Behind a mower's deck, the rear lift arm must be joined to the axle frame, which lies 40 mm further inboard; the link carries 114 N m about the vertical in spot turns and 245 N of axle load, and 20 are needed a year. Positions are from the centre line, the midpoint between the axles and the ground: the arm ends in a 12 mm steel leg with its rear face at y = 215, from x = 215 to 231 and upward from z = 94, while the frame's 8 mm end plate has its inner face at x = 200 from about y = 297 rearward, with an 8.5 mm hole at y = 315, z = 117. The link must clear the deck's edge, which runs from (220, 165) to (170, 330), and a 42 mm motor at y = 363, z = 118. It is also welded to a level brace inside the end plate, whose top lies at z = 95 from y = 330 rearward; two cables run over the link's top.

The link has to step inboard round the deck's corner and be welded at both ends. It is one piece of 12 mm S355, laser-cut, 48 mm high, with a single bend of about 22° at a 36 mm inside radius. The motor's cut-out comes within 37 mm of the bend line and the M8 hole's centre lies 29 mm from it, too near for the die of about 100 mm that this thickness takes, so both are made after bending. It passes the deck's edge with about 5 mm to spare in this position.

The joint at the arm's leg has to be welded through. A square end would leave a V of only 22°, shut at its root, where a torch doesn't reach, and the leg has just 1 mm of land for a fillet on the deck's side. Filled to half its depth, the V would stand at 114 N m / (48 × 6² / 6 mm³) = 396 MPa in a spot turn, above the 355 MPa at which S355 yields. So the end has a bevel of 25° from the outer face, ground on the flat blank, which opens the V to 47°; once that is filled, the root is ground out and sealed from the deck's side. Welded through, the joint stands at 114 N m / (48 × 12² / 6 mm³) = 99 MPa.

Its rear part laps the end plate's inner face. An M8 thread there holds the frame in place while the lap is welded. At that hole the spot turn gives 114 N m / (40 × 12² / 6 mm³) = 119 MPa.

The end runs on under the motor to meet the brace, with a cut-out 1.5 mm clear of the motor and open above. The cut-out leans 30° toward the deck, which keeps the weld on the broad part of the end plate. The lower edge rests at the brace's height, so the two can be welded. The top corner is rounded to 8 mm for the cables.

The part in CadQuery (millimetres):

```python
"""Arm plate. From the rear knuckle, round the deck's corner, to the inside of the end plate, where it is bolted and then welded round its lap.
Its front end meets the knuckle, the arm's steel leg, at a slant, and is bevelled to open the V between them: that is welded full, and its root sealed from behind."""

import math
import cadquery as cq

PIVOT_Y = -25
REAR_ARM = 228
KNUCKLE_T = 12
ARM_PLATE_X, ARM_PLATE_FOOT, ARM_PLATE_TOP, ARM_PLATE_KNEE, ARM_PLATE_END = 216, 95, 143, 286, 350  # its inner face at the knuckle
ARM_PLATE_RAKE = 30  # its end leans back from the motor, so that its seam lies on the broad tail and not on the neck
ARM_PLATE_V = 47  # the angle between its bevelled front end and the knuckle; a square end would leave 22
AXLE_Y, AXLE_Z, REAR_TILT = 454, 107, 8
FRAME_HALF = 200
BOLT_AT = (139, -9)
MODULE = 1
AXLE_TEETH = 44
IDLER_TEETH = 31
PINION_TEETH = 15
PINION_SHIFT = 0.2
IDLER_XS = [MODULE * (AXLE_TEETH + k * IDLER_TEETH) / 2 for k in (1, 3)]
MOTOR_X = IDLER_XS[-1] + MODULE * ((IDLER_TEETH + PINION_TEETH) / 2 + PINION_SHIFT)
GEAR_LINE = -1
MOTOR_D = 42


def polar(r, angle):
    return r * math.cos(math.radians(angle)), r * math.sin(math.radians(angle))


def on_frame(u, v):
    """A point (y, z) of the rear axle frame."""
    c, s = polar(1, REAR_TILT)
    return AXLE_Y - (u * c - v * s), AXLE_Z + u * s + v * c


inner, motor = FRAME_HALF - KNUCKLE_T, on_frame(*polar(MOTOR_X, GEAR_LINE))
root = (ARM_PLATE_X, PIVOT_Y + REAR_ARM + KNUCKLE_T)  # of the weld at the knuckle
bend = math.degrees(math.atan2(root[0] - inner, ARM_PLATE_KNEE - root[1]))
knee = (inner, ARM_PLATE_KNEE)
outer_knee = (FRAME_HALF, ARM_PLATE_KNEE + KNUCKLE_T * math.tan(math.radians(bend / 2)))
bevel = polar(KNUCKLE_T / math.cos(math.radians(ARM_PLATE_V - bend)), ARM_PLATE_V)
middle = (ARM_PLATE_FOOT + ARM_PLATE_TOP) / 2

part = (
    cq.Workplane("XY", origin=(0, 0, ARM_PLATE_FOOT))
    .polyline([
        (inner, ARM_PLATE_END),
        knee,
        root,
        (root[0] + bevel[0], root[1] + bevel[1]),  # the bevel
        outer_knee,
        (FRAME_HALF, ARM_PLATE_END),
    ])
    .close()
    .extrude(ARM_PLATE_TOP - ARM_PLATE_FOOT)
    .edges(cq.selectors.NearestToPointSelector((*knee, middle)))
    .fillet(4 * KNUCKLE_T)
    .edges(cq.selectors.NearestToPointSelector((*outer_knee, middle)))
    .fillet(3 * KNUCKLE_T)
)

# its end reaches under the motor to the gusset, and is open above
lean = polar(MOTOR_D, 90 + ARM_PLATE_RAKE)
part = part.cut(
    cq.Workplane("YZ", origin=(inner, 0, 0))
    .center(motor[0] + lean[0], motor[1] + lean[1])
    .slot2D(2 * MOTOR_D + MOTOR_D + 3, MOTOR_D + 3, 90 + ARM_PLATE_RAKE)
    .extrude(KNUCKLE_T)
)
part = part.edges("|X").edges(">Y").fillet(2)
part = part.edges("|X").edges(">Z").fillet(8)  # the wheels' cables run over this corner
part = part.cut(cq.Workplane("YZ").center(*on_frame(*BOLT_AT)).circle(8 / 2).extrude(300))  # M8

result = part
```
